- Presses a small camera into its cradle and takes up tolerance, in an indoor drone.
- Datum: top face of the camera's lens holder, at its rear edge; mm.
- The holder's flat top is 2.8 long and 7.4 wide. A sensor board stands up directly behind the rear edge.
- A rigid roof lies parallel to this face, 1.0 above it and 10 wide. The part stays on the roof when that is lifted off.
- Ahead of the rear edge the roof is free for 4.
- The camera weighs 2.5 g and must not lift in a 40 g knock, which takes 1 N.
- 30,000 a year, placed by hand.

With a fixed gap of 1.0 mm, thickness sets the force. I take 1.5 mm foam, squeezed by a third. A grade that gives 60 kPa at a quarter gives about 80 kPa there. On some 19 mm² of contact that makes 1.5 N, against the 1 N needed.

The pad is 3 x 8 mm. That covers the holder's flat width, and set a little ahead of the sensor board it overhangs the front edge by less than half a millimetre. Smaller would be hard to pick up and place. The corners are rounded to 0.6 mm.

It is cut from self-adhesive sheet on a steel-rule die, the cheapest way to make a flat soft shape. The adhesive holds it to the roof, so it comes away with it when the camera is changed.

CAD program (CadQuery, mm):

```python
"""Camera pad. Self-adhesive foam, squeezed between the roof and the lens holder.
Drawn unsqueezed, x forward, z up to the roof. The origin is the middle of the underside: 1.75 ahead of the holder's rear edge and 0.5 below its top face."""

import cadquery as cq

CAMERA_PAD_L = 3
CAMERA_PAD_W = 8
CAMERA_PAD_T = 1.5

result = (
    cq.Workplane("XY")
    .rect(CAMERA_PAD_L, CAMERA_PAD_W)
    .extrude(CAMERA_PAD_T)
    .edges("|Z")
    .fillet(0.6)
)
```
